- Fixed bed of the cam drive in a wafer lift: it carries the cam's rail, two end stops and two sensor boards.
- Datum: the rail's middle, on the base's pad; x along the rail, y back, z up.
- Base: M5 threads at x 0 and ±48, y ±25.5 mm; 4 mm dowels, 5 mm proud, at (24, -25.5) and (-24, 25.5).
- Rail: size 9, 95 mm long, foot at z 8, five M3 screws at 20 mm pitch. It needs a straight edge to lie against. Its guide blocks, 20 mm wide, clear the foot by 2 mm.
- Stops: M4 bolts along x at y 0, z 21, with tips at x ±45. Head and lock nut take 8 mm.
- Boards: on 8 mm spacers, undersides at z 16; M2.5 screws at y 37.5, x -16, -0.5, 20.5 and 36.
- Load: 90 N on a stop, 240 N down on the rail.
- Room: y -35 to 51.
- Cleanroom; 60 a year.

Rail, stops and sensors must agree on the cam's position, so they share one piece, with rail seat, shoulder, dowel holes and stop lugs milled from one zero. It is cut from 6061, which needs no tooling of its own at 60 a year.

The plate is 128 x 78 x 8 mm. It reaches further back than forward, because the sensor boards stand behind the rail. A shoulder 1 mm high lines up the rail and stays 1 mm under the guide blocks. Six M5 heads are sunk flush, and two dowels on a diagonal fix the rail's direction.

The stop lugs rise from the plate at both ends, 9 mm wide and 6 mm thick. The cylinder's 90 N acts 13 mm above their root: 90 x 13 / (9 x 6² / 6) = 22 MPa, far below the yield of 6061-T6. Their inner faces stand 13 mm behind the stops' tips. Head and nut take 8 mm, and 5 mm is left for setting.

The part in CadQuery (millimetres):

```python
"""Cam sole."""

import cadquery as cq

BOTH = (-1, 1)
CLEARANCE = {2: 2.4, 2.5: 2.9, 3: 3.4, 4: 4.5, 5: 5.5, 6: 6.6}
COUNTERBORE = {3: 6, 4: 8, 5: 9.5, 6: 11}
RAIL_W = 9
RAIL_PITCH = 20
BLOCK_W = 20
GUIDE_H = 10
SHOULDER = 1  # the milled edge that the rail lies against
DOWEL_PLAY = 0.03

PAD_Z = 32
CAM_STROKE = 30
SOLE_AT, SOLE_L, SOLE_T, SOLE_YS, LUG_T = cq.Vector(44, 32.5, PAD_Z), 128, 8, (-32, 46), 6
SOLE_PITCH, SOLE_ROW = 48, 25.5
SOLE_SCREWS = [(SOLE_PITCH * k, SOLE_ROW * s) for k in (-1, 0, 1) for s in BOTH]
SOLE_DOWELS = [(SOLE_PITCH / 2 * s, -SOLE_ROW * s) for s in BOTH]
CAM_HOLES = 5
TABLE_AT = SOLE_AT + cq.Vector(-CAM_STROKE / 2, 0, SOLE_T + GUIDE_H)
TABLE_T = 6
TABLE_PAD_H = 12
CAM_STOP_Z = TABLE_AT.z + TABLE_T / 2 - SOLE_AT.z
CAM_FLAG_AT, CAM_FLAG_L, TAB_W, CAM_SENSOR_Y = TABLE_AT + cq.Vector(10, 12, TABLE_PAD_H), 38, 2, 70
SLOT_BOARD_HOLES = (-12.5, 3)
SLOT_X = -5
CAM_BOARD_SCREWS = [
    (CAM_FLAG_AT.x + CAM_STROKE / 2 + s * ((CAM_FLAG_L - TAB_W) / 2 - SLOT_X + x) - SOLE_AT.x, CAM_SENSOR_Y - SOLE_AT.y)
    for s in BOTH
    for x in SLOT_BOARD_HOLES
]


def block(xs, ys, zs):
    return (
        cq.Workplane("XY", origin=(min(xs), min(ys), min(zs)))
        .box(abs(xs[1] - xs[0]), abs(ys[1] - ys[0]), abs(zs[1] - zs[0]), centered=False)
    )


def span(size, middle=0):
    return middle - size / 2, middle + size / 2


# plate, with its screw, dowel, rail and sensor board holes
sole = (
    block(span(SOLE_L), SOLE_YS, (0, SOLE_T))
    .copyWorkplane(cq.Workplane("XY", origin=(0, 0, SOLE_T)))
    .pushPoints(SOLE_SCREWS)
    .cboreHole(CLEARANCE[5], COUNTERBORE[5], SOLE_T - 2.8)
    .pushPoints(SOLE_DOWELS)
    .hole(4 + DOWEL_PLAY)
    .rarray(RAIL_PITCH, 1, CAM_HOLES, 1)
    .hole(3)
    .pushPoints(CAM_BOARD_SCREWS)
    .hole(2.5)
)

# rail shoulder
sole = sole.union(
    block(span(CAM_HOLES * RAIL_PITCH - 12), (-BLOCK_W / 2, -RAIL_W / 2), (SOLE_T, SOLE_T + SHOULDER))
)

# end lugs, tapped for the stop screws
for s in BOTH:
    sole = sole.union(
        block((s * SOLE_L / 2, s * (SOLE_L / 2 - LUG_T)), span(RAIL_W), (SOLE_T, CAM_STOP_Z + 5))
    )
sole = sole.cut(
    cq.Workplane("YZ", origin=(-SOLE_L / 2, 0, CAM_STOP_Z)).circle(4 / 2).extrude(SOLE_L)
)

result = sole
```
